In a 315 bar hydraulic valve, this spool throttles an 8 mm channel that crosses its honed 9.5 H6 bore. Measured from the channel's centre line, the bore runs from 19.4 mm behind it to 5.8 mm ahead; a pocket follows and ends at 8.8.

A hollow adjuster with an 11 H8 bore holds the spool's rear end by a 1 mm round wire ring, 10.05 mm inside. The ring stands 29.1 mm behind the centre line when shut and 39.1 when open. Oil behind the spool presses it forward onto the ring with up to 2.2 kN. Reverse flow must push it back 10 mm, to a step in the adjuster 17 mm behind the ring, where the bore narrows to 8 mm. A light spring, 6.2 mm inside, returns it, and the oil between must escape. We need 10,000 a year, with little leakage and no sticking.

Leakage and wear both depend on the sliding fit, so the spool is 100Cr6, turned, hardened and ground. Nose, land, ring seat and head are ground in one holding. The 9.49 mm land leaves 5 to 12.5 µm a side in the bore.

Shut, the land's edge stands 1.8 mm past the channel, and the nose stays 1 mm short of the pocket's end. The cone on the nose, 20 degrees a side, makes the first opening gradual. The land ends 19 mm from the tip, so it reaches 7.2 mm behind the channel when shut. From the bore's mouth to the land's front edge, 5.2 mm still guide the spool when it is open and pushed fully back. Two shallow grooves near the land's tail even out the pressure round it.

Behind an 8 mm neck, a 10 mm keeper fills the wire ring so that it can't close under load; a cone leads the keeper back in after each stroke. The 10.9 mm head runs with 0.1 mm of play in the adjuster. A 5.4 mm spigot centres the spring, and a drilling through the head lets the oil out.

CAD program (CadQuery, mm):

```python
"""Spool, heights rearward from its tip, which is 7.8 mm ahead of the channel's centre line when shut."""

from math import radians, sqrt, tan
import cadquery as cq

EDGE = 0.4
SPOOL_BORE = 9.5
HEAD_BORE = 11
HEAD_BORE_DEPTH = 24
RING_WIRE = 1
SEAT_R = 0.6
RING_GROOVE_D, RING_GROOVE_Z = 12.1, 7  # the ring's groove in the adjuster, from the adjuster's inner end; H9
KEEPER_D, KEEPER_L = 10, 1.5
RING_D = (RING_GROOVE_D + KEEPER_D) / 2
RING_SHIFT = sqrt((SEAT_R - RING_WIRE / 2) ** 2 - (SEAT_R - (RING_D - KEEPER_D) / 2) ** 2)
RING_Z = RING_GROOVE_Z - RING_SHIFT
LIFT = 10
SPRING_Z = HEAD_BORE_DEPTH - LIFT
LAND_D, LAND_L = SPOOL_BORE - 0.01, 19
NOSE_L, NOSE_ANGLE, NOSE_CHAMFER = 2, 20, 0.5
NOSE_D = LAND_D - 2 * (NOSE_L - NOSE_CHAMFER) * tan(radians(NOSE_ANGLE))
BALANCE_Z, BALANCE_W, BALANCE_DEPTH = (15, 17), 1, 0.4
NECK_D, NECK_R = 8, 1
HEAD_D, HEAD_TOP = HEAD_BORE - 0.1, 44
SPIGOT_D, SPIGOT_R, SPOOL_L = 5.4, 0.5, 46
VENT_D, VENT_DEPTH, CROSS_D, VENT_Z = 2.5, 16.5, 2, 31
SPOOL_Z = SPRING_Z - HEAD_TOP
SEAT_Z = RING_Z - RING_SHIFT - SPOOL_Z
NECK_FOOT, NECK_TOP = LAND_L + (LAND_D - NECK_D) / 2, SEAT_Z - KEEPER_L - (KEEPER_D - NECK_D) / 2


def drill_point(d, angle=118):
    return d / 2 / tan(radians(angle / 2))


def drilled(d, depth):
    """Half section of a blind hole that ends in the drill's point."""
    return [(0, 0), (d / 2, 0), (d / 2, -depth), (0, -depth - drill_point(d))]


def turned(section):
    """A half section of (radius, z) revolved about z."""
    return cq.Workplane("XZ").polyline(section).close().revolve(360, (0, 0, 0), (0, 1, 0))


def circle_at(part, z):
    """The innermost round edge at that height."""
    circles = part.edges("%CIRCLE").filter(lambda e: abs(e.Center().z - z) < 0.01)
    return min(circles.vals(), key=lambda e: e.radius())


outside = turned([
    (0, 0), (NOSE_D / 2 - NOSE_CHAMFER, 0), (NOSE_D / 2, NOSE_CHAMFER), (LAND_D / 2, NOSE_L), (LAND_D / 2, LAND_L),
    (NECK_D / 2, NECK_FOOT), (NECK_D / 2, NECK_TOP), (KEEPER_D / 2, SEAT_Z - KEEPER_L), (KEEPER_D / 2, SEAT_Z),
    (HEAD_D / 2, SEAT_Z), (HEAD_D / 2, HEAD_TOP - EDGE), (HEAD_D / 2 - EDGE, HEAD_TOP),
    (SPIGOT_D / 2, HEAD_TOP), (SPIGOT_D / 2, SPOOL_L - EDGE), (SPIGOT_D / 2 - EDGE, SPOOL_L), (0, SPOOL_L)])
vent = turned(drilled(VENT_D, VENT_DEPTH))

spool = outside.newObject([circle_at(outside, NECK_FOOT), circle_at(outside, NECK_TOP)]).fillet(NECK_R)
spool = spool.newObject([circle_at(spool, HEAD_TOP)]).fillet(SPIGOT_R)

# The wire ring's seat, and grooves that even out the pressure round the land's tail, clear of the channel
seat = (
    cq.Workplane("XZ")
    .moveTo(KEEPER_D / 2 + SEAT_R, SEAT_Z)
    .circle(SEAT_R)
    .revolve(360, (0, 0, 0), (0, 1, 0))
)
grooves = (
    cq.Workplane("XZ")
    .pushPoints([(LAND_D / 2 - BALANCE_DEPTH, z) for z in BALANCE_Z])
    .rect(BALANCE_W, BALANCE_W, centered=False)
    .revolve(360, (0, 0, 0), (0, 1, 0))
)
spool = spool.cut(seat).cut(grooves)

# The spring chamber breathes through the head
spool = spool.cut(vent.translate((0, 0, SPOOL_L)))
cross = cq.Workplane("YZ", origin=(0, 0, VENT_Z)).circle(CROSS_D / 2).extrude(HEAD_D, both=True)
spool = spool.cut(cross)

result = spool
```
